Every fourth link of a boat's drive chain carries this paddle, which pushes on water and on ground.

- Datum: middle of the outer link; x across, y along the travel, z outward.
- Link: pins at y ±6.35, 3.66 mm thick, ends at x ±4.7. Plates 8.4 mm across the eyes and 5.8 at the waist, outer faces at x ±3.8.
- A loose jaw closes on the link from the right, between x 3.1 and 8. Two 2.9 mm tapping screws hold it, at y −3.5 and 4, z 8.8.
- Frame sides: x ±9 to ±13, their edge at z −2.6.
- On the lower run the hull's bottom is at z 12.5. Slot walls at x ±64; a wall 85 mm from the front sprocket's axis (pitch radius 40.6).
- The paddles 25.4 mm ahead and behind are 46 mm wide.
- Gear case on the left: its rim, x −39.5 to −46.5, reaches 45.1 mm from the front sprocket's axis.
- Worst load: 69 N against the travel on one wing, at x 40, z 30.
- Water, stones, grit; 120 a year.

The loose jaw doesn't carry the right wing, so a stone bends that wing from the bridge over the link, at x 3.1: 69 N × 36.9 mm = 2.5 N m. I print the paddle solid in PETG, lying on its back, so the layers run from root to tip and are not pulled apart.

- The blade is 94 mm wide, 3 mm thick, reaches z 32.5, 20 mm below the hull, and its face cups 5 mm towards the travel to hold water.
- Its centre is open, 34 mm wide at the tip; the neighbouring 46 mm paddles sweep that strip.
- A tapered rib, 4 mm high, stands 12 mm deep at the shoe. With the blade behind it the bending stress at the bridge is about 14 MPa; twist adds to that and needs a test.
- The left jaw is part of the piece. Its pockets fit round plate and pin ends with 0.15 mm play at the plate, so the blade stays upright as long as the chain's tension holds the link straight. Under the worst load it can't: 69 N × 30 mm = 2.1 N m tips the link, and with pins 12.7 mm apart it takes 163 N across the chain to hold that, but the stone puts only 69 N of pull in it. The blade then leans back towards the paddle behind; whether it still grips and swings up again needs a test.
- A skid over the left frame side's edge stops the paddle from rolling when its left wing is lifted. Round the front sprocket it lands after 1.1 mm, when the wing has sunk 3.3 mm at x −39.5. That is all the room there is to the gear case's rim, so the blade can rub there; the slope of its lower corners must start at x ±36 instead of ±39.

CAD program (build123d, mm):

```python
"""Wide paddle."""

from build123d import *

ADD, CUT, KEEP = Mode.ADD, Mode.SUBTRACT, Mode.INTERSECT
X = Vector(1, 0, 0)
Y = Vector(0, 1, 0)
SIDES = {"right": 1, "left": -1}
HANDS = tuple(SIDES.values())
TAPPING_PILOT = 2.3
SLOT_HALF = 64
CHAIN_PITCH = 12.7
CHAIN_OUTER = 7.6
OUTER_PLATE = (8.4, 5.8)
PADDLE_TIP, PADDLE_T, PADDLE_FACE = 32.5, 3, -7
BLADE_ROOT, PADDLE_KNEE, PADDLE_CUP, TIP_LAND = 7.5, 18.5, 6, 1
SHOE_HALF, SHOE_FRONT, BRIDGE_Z, SHOE_HIGH, SHOE_PLAY = PADDLE_T - PADDLE_FACE, 8, 5.8, 13, 1
JAW_X, JAW_Z, JAW_TAPER, JAW_SLIT, JAW_HEEL, JAW_PLAY = 3.1, -7.5, (3, 5), 0.4, 1.2, 0.15
PIN_POCKET, JAW_SCREWS, JAW_SCREW_Z = (4, 1.5), (-3.5, 4), 8.8
SKID_HALF, SKID_Z = 5, (-1, 1, 5.5)  # lands on the frame's edge only when one wing stands on a stone
RIB_Z = (13.5, 17.5)
WIDE_RIB = (42, 12)
WIDE_BLADE = [(39, BLADE_ROOT), (47, 13), (47, PADDLE_TIP), (17, PADDLE_TIP), (8, RIB_Z[1])]
FRAME_IN = 9
FRAME_T = 4
FRAME_OUT, SHOE_X = FRAME_IN + FRAME_T, FRAME_IN - SHOE_PLAY
SIDE_VIEW = Plane.YZ
END_VIEW = Plane((0, 0, 0), X, -Y)


def both(half):
    """A closed outline from its starboard half."""
    return [*half, *((-a, b) for a, b in reversed(half))]


def outline(points, radius=0, grow=0):
    with BuildSketch() as sketch:
        Polygon(*points, align=None)
        if grow:
            offset(amount=grow, kind=Kind.INTERSECTION)
        if radius:
            fillet(sketch.vertices(), radius)
    return sketch.sketch


def raise_sketch(sketch, plane, start, end, mode=ADD):
    """Extrudes a sketch between two heights above a plane."""
    extrude(plane.offset(start) * sketch, end - start, dir=plane.z_dir, mode=mode)


def prism(points, plane, start, end, mode=ADD, radius=0, grow=0):
    raise_sketch(outline(points, radius, grow), plane, start, end, mode)


def block(xs, ys, zs, mode=ADD, radius=0):
    prism([(xs[0], ys[0]), (xs[1], ys[0]), (xs[1], ys[1]), (xs[0], ys[1])], Plane.XY, *zs, mode, radius)


def rounds(places, way, d, length, mode=ADD):
    """Bosses or holes that start at the places and run along way."""
    with Locations(*(Plane(p, z_dir=way) for p in places)):
        Cylinder(d / 2, length, align=(Align.CENTER, Align.CENTER, Align.MIN), mode=mode)


def span(half, middle=0):
    return middle - half, middle + half


def plate_outline(size, grow=0):
    """A chain plate: two eyes and a waist."""
    eye, waist, half = size[0] / 2 + grow, size[1] / 2 + grow, CHAIN_PITCH / 2
    hollow = (half ** 2 + waist ** 2 - eye ** 2) / (2 * (eye - waist))
    y, z = half * hollow / (eye + hollow), (waist + hollow) * eye / (eye + hollow)
    with BuildSketch() as sketch:
        with BuildLine():
            for s in HANDS:
                ThreePointArc((s * y, z), (s * (half + eye), 0), (s * y, -z))
                ThreePointArc((-y, s * z), (0, s * waist), (y, s * z))
        make_face()
    return sketch.sketch


def jaw(side, top):
    """One side of the shoe, with its skid and its pockets; top is the outline above the chain, from front to back."""
    (run, rise), (pin_d, pin_deep), face = JAW_TAPER, PIN_POCKET, CHAIN_OUTER / 2
    taper = [(SHOE_HALF - run, JAW_Z), (SHOE_HALF, JAW_Z + rise), (SHOE_HALF, -JAW_Z - rise)]
    skid = [(SHOE_X, SKID_Z[0]), (FRAME_OUT, SKID_Z[0]), (FRAME_OUT, SKID_Z[1]), (SHOE_X, SKID_Z[2])]
    with BuildPart() as part:
        prism([*taper, *top, *((-y, z) for y, z in reversed(taper))], SIDE_VIEW, side * JAW_X, side * SHOE_X)
        prism([(side * x, z) for x, z in skid], END_VIEW, *span(SKID_HALF))
        raise_sketch(plate_outline(OUTER_PLATE, JAW_PLAY), SIDE_VIEW, 0, side * face, CUT)
        for s in HANDS:
            block((0, side * face), (s * CHAIN_PITCH / 2, s * CHAIN_PITCH), span(OUTER_PLATE[0] / 2 + JAW_PLAY), CUT)
        rounds([(0, y, 0) for y in span(CHAIN_PITCH / 2)], side * X, pin_d, face + pin_deep, CUT)
    return part.part


blade = WIDE_BLADE
rib = WIDE_RIB

(reach, deep), back = rib, -SHOE_HALF
bridge = [(SHOE_FRONT, BRIDGE_Z), (SHOE_FRONT, SHOE_HIGH), (PADDLE_FACE + deep, RIB_Z[1]), (back, RIB_Z[1]), (back, BRIDGE_Z)]
left = jaw(-1, bridge)
with BuildPart() as part:
    with BuildSketch(SIDE_VIEW):
        with BuildLine():
            for y in (PADDLE_FACE, back):
                Line((y, BRIDGE_Z), (y, PADDLE_KNEE))
                TangentArc((y, PADDLE_KNEE), (y + PADDLE_CUP, PADDLE_TIP), tangent=(0, 1))
            for y, z in ((PADDLE_FACE, BRIDGE_Z), (PADDLE_FACE + PADDLE_CUP, PADDLE_TIP)):
                Line((y, z), (y - PADDLE_T, z))
        make_face()
    extrude(amount=SLOT_HALF, both=True)
    prism(both(blade), END_VIEW, -PADDLE_FACE - PADDLE_CUP + TIP_LAND, PADDLE_TIP, KEEP, radius=2)
    prism(both([(reach, PADDLE_FACE), (SHOE_X, PADDLE_FACE + deep)]), Plane.XY, *RIB_Z)
    prism(bridge, SIDE_VIEW, *span(JAW_X))
    add(left)
    block((JAW_X - JAW_SLIT, JAW_X), (PADDLE_FACE, SHOE_FRONT), (BRIDGE_Z, SHOE_HIGH - JAW_HEEL), CUT)
    rounds([(JAW_X, y, JAW_SCREW_Z) for y in JAW_SCREWS], -X, TAPPING_PILOT, JAW_X + SHOE_X, CUT)

result = part.part
```
